A pinion shaft runs in two pillow blocks on a welded frame, and must lie parallel to another axis. The frame's error is only known once it is welded, so each block's height is set at assembly.

- Pillow block foot: 292 x 78 mm, held by two M20 bolts on its centre line, 232 apart.
- The gap under a foot comes out between 2 and 6 mm; 4 is nominal.
- The block is later slid lengthwise by a few millimetres to set the gears' play.
- A fitter must be able to change the height with the bolts loosened but left in, working from one long side of the foot.
- Load: up to 36 kN on a block, in any direction, besides the bolts' clamping.
- 240 of the nominal size a year.

A flat plate under the whole foot fills the gap; the job is to get it past the bolts. Two slots, open to one long side, let it slide in while the bolts stay where they are.

The slots are 28 wide for M20, so they needn't be threaded on exactly, and end 14 mm past the bolts' centres. A strip of 25 mm is left behind them and keeps the plate in one piece. The outline is the foot's own, 292 x 78. About 200 cm² still bears, so 36 kN makes less than 2 MPa.

This is the nominal 4 mm plate. Others from 2 to 6 mm have the same outline and come off the laser with the same file. S235 sheet is flat and hard enough; it is left bare, since paint would creep under the clamped foot.

The model, in FreeCAD:

```python
"""Foot shim."""

import FreeCAD as App
import Part
from FreeCAD import Vector

SIDES = (-1, 1)
UCP_L = 292
UCP_W = 78
UCP_BOLTS = 232
UCP_HOLES = [(s * UCP_BOLTS / 2, 0) for s in SIDES]
FOOT_SHIM_T, FOOT_SHIM_SLOT = 4, 28  # 2 to 6 thick, to lay the pinion shaft parallel to the other axis; slotted, so the bolts stay in


def slot(x, y):
    """A slot with its round end about the bolt, open past the shim's front edge."""
    r = FOOT_SHIM_SLOT / 2
    z = -FOOT_SHIM_T / 2
    a = Vector(x - r, y - UCP_W, z)
    b = Vector(x - r, y, z)
    c = Vector(x + r, y, z)
    d = Vector(x + r, y - UCP_W, z)
    wire = Part.Wire([
        Part.LineSegment(a, b).toShape(),
        Part.Arc(b, Vector(x, y + r, z), c).toShape(),
        Part.LineSegment(c, d).toShape(),
        Part.LineSegment(d, a).toShape(),
    ])
    return Part.Face(wire).extrude(Vector(0, 0, FOOT_SHIM_T))


shim = Part.makeBox(UCP_L, UCP_W, FOOT_SHIM_T, Vector(-UCP_L / 2, -UCP_W / 2, -FOOT_SHIM_T / 2))
for x, y in UCP_HOLES:
    shim = shim.cut(slot(x, y))

result = shim
Part.show(result)
```
